On top of a patrol robot's plastic shell, a laser scanner needs protection from knocks and from things laid on it. The scanner is 76 mm across and stands on the frame, not on the shell, so nothing may touch it; it comes up through an 82 mm hole. Above the shell's flat surface, the datum, it scans between 29 and 62 mm and ends at 68 mm. It must see at least 240° round the front. The shell is 3 mm thick and has three holes for M4 screws from below, on a 100 mm circle about the scanner's axis, one of them straight behind it. The hood is painted white to match the shell. Build 50 a year, without tooling.

A roof over an open band is an undercut shape that a simple mould can't release. Printed in PA12 powder it needs no tool and no supports, and it can be filled and painted.

The hood is a plinth and a domed cap, 116 mm across above a 128 mm foot, joined only by a wall at the rear. The band between them is open from 29 to 62 mm, the full height of the scan. The wall begins 36 mm behind the axis and is 91 mm wide, which leaves a view of about 257° at mid-height. Its inner corners are rounded, because the whole cap hangs on them, but only to 6 mm. At the band's edges these bring the wall forward to 30 mm behind the axis, which leaves 242°. Radii of 14 mm would bring it forward to 22 mm and cut the view there to about 225°, so the lowest and highest 1.9 mm of the scan would miss the 240°.

The rear wall is up to 17 mm thick, as it alone carries the cap; the other walls are 3 mm. An 82 mm bore leaves 3 mm round the scanner, and the cap's top at 90 mm clears it well, so a knock goes into the shell and not into the instrument. Three 14 mm posts stand on the shell over its holes. Each takes a threaded insert in a 5 mm bore, as screws straight into nylon would wear when the hood comes off often.

The part in CadQuery (millimetres):

```python
"""Lidar hood. A plinth and a cap, joined by a wall at the rear: the lidar looks out all round the front."""

import cadquery as cq

SHELL_TOP = 455
LIDAR_D = 76
HOOD_R = 58
HOOD_SLOT = (484, 517)
HOOD_TOP = 545
HOOD_SCREWS_D = 100


def turned(profile):
    """Revolves a profile of (diameter, z) or (diameter, z, corner radius) about z."""
    points = [(p[0] / 2, p[1]) for p in profile]
    section = cq.Sketch().polygon(points + points[:1])
    for (x, z), p in zip(points, profile):
        if len(p) > 2:
            corner = cq.selectors.NearestToPointSelector((x, z, 0))
            section = section.reset().vertices(corner).fillet(p[2])
    return cq.Workplane("XZ").placeSketch(section.reset()).revolve(360, (0, 0, 0), (0, 1, 0))


d, bore, wall, (low, high), top = 2 * HOOD_R, LIDAR_D + 6, 3, [z - SHELL_TOP for z in HOOD_SLOT], HOOD_TOP - SHELL_TOP

hood = turned([(d + 12, 0), (d, 8, 10), (d, top - 7, 6), (d - 40, top, 60), (0, top), (0, top - wall), (d - 40, top - wall, 57), (d - 2 * wall, top - 9.5, 3), (d - 2 * wall, 0)])
band = (
    cq.Workplane("XY", origin=(0, 0, low - wall))
    .circle((d - wall) / 2)
    .circle(bore / 2)
    .extrude(high - low + 2 * wall)
)
view = (
    cq.Workplane("XY", origin=(-d, 0, low))
    .box(d + 36, 2 * d, high - low, centered=(False, True, False))
    .edges("|Y and >X")
    .fillet(6)  # larger radii would narrow the view at the band's edges
)
posts = cq.Workplane("XY").polarArray(HOOD_SCREWS_D / 2, 0, 360, 3).circle(14 / 2).extrude(low - wall)
holes = cq.Workplane("XY").polarArray(HOOD_SCREWS_D / 2, 0, 360, 3).circle(5 / 2).extrude(10)

result = hood.union(band).cut(view).union(posts).cut(holes)
```
